Each side door of a wheeled steam cleaner stands and turns on a pivot at its lower rear corner. The door weighs about 5.5 kg, and its weight also pushes the pivot sideways with some 40 N. The deck is 2.5 mm steel with an 8.1 mm hole. Measured up from the deck's top face, the underside of the door's bottom edge must run at 5 mm. An acetal bush is pressed on the pivot and turns in the door: 7.96 mm bore, 10 mm long, with a 13 mm flange 1 mm thick that lies under the door. The door is set on from above, slightly tilted. Wash water runs over the deck. With two doors to a machine, 600 are needed a year.

Wash water and a rubbing joint rule out a painted pin, so it is turned from stainless 304 bar. It is welded into the deck and masked when the deck is coated.

A 12 mm collar, 4 mm high, sets the door's height: collar plus the bush's 1 mm flange makes the 5 mm asked for. Below the collar an 8 mm spigot fills the deck's thickness and locates the pin for welding. Above it the 8 mm shank rises to 15 mm, 1 mm past the top of the bush, and a 1 mm chamfer leads the bush on.

Strength is no issue. 40 N acting 5.6 mm above the deck is 0.22 N·m, which on an 8 mm section gives about 4.5 MPa.

The part in CadQuery (millimetres):

```python
"""Bottom pivot pin."""

import cadquery as cq

BASE_T = 2.5
SILL = 5
PIN_D = 8
PIN_L = 10
COLLAR_D = 12
SLEEVE_FLANGE = 1
EDGE = 1

pin = (
    cq.Workplane("XY")
    .circle(COLLAR_D / 2)
    .extrude(SILL - SLEEVE_FLANGE)
    .union(
        cq.Workplane("XY", origin=(0, 0, -BASE_T))
        .circle(PIN_D / 2)
        .extrude(BASE_T + SILL + PIN_L)
    )
    .faces(">Z")
    .edges()
    .chamfer(EDGE)
)

result = pin
```
